A 15 kg spool of welding wire has a 52 mm bore, but it runs on a 20 mm steel axle. Your part fills the gap and turns with the spool. Datum: the axle's thrust face, 60 mm across. From there the 20 mm journal runs out for 101 mm. The spool is 103 mm wide and 300 across, and it weighs 16 kg full. Its near flange should stand 5 mm off the thrust face. A drag disc presses on the spool's far flange with 170 N and has to reach the spool itself, not your part. Sideways load is 210 N at most. The spool turns slowly, in dusty air, and nobody will oil it. Operators slide spools on by hand with the axle level. We build 300 robots a year, with one in each.

The hub is a plain bearing that runs dry, so I make it of acetal, which slides on steel without oil. The load is small: 210 N over 20 x 101 mm is 0.1 MPa. For 300 a year I turn it from rod, since a mould for such a thick piece would earn little.

The bore is 20.5, which leaves 0.5 mm on the journal for dust and swelling. The body is 51.5, so a spool slides over it easily, and the last 2 mm taper to 49.5 to find the spool's bore.

At the inner end a flange, 90 mm across and 5 thick, backs the spool and slides on the axle's thrust face. The 170 N of the drag spread over the ring between 20.5 and 60 mm, at 0.07 MPa. The whole hub is 102 long. The spool's far face stands at 108, so the drag disc meets the spool with 6 mm to spare.

The model, in CadQuery:

```python
"""Spool hub."""

import cadquery as cq

# (diameter, height) corners
SPOOL_HUB = [(20.5, 0), (90, 0), (90, 5), (51.5, 5), (51.5, 100), (49.5, 102), (20.5, 102)]  # D300 spool, bore 52

result = (
    cq.Workplane("XZ")
    .polyline([(d / 2, z) for d, z in SPOOL_HUB])
    .close()
    .revolve(360, (0, 0, 0), (0, 1, 0))
)
```
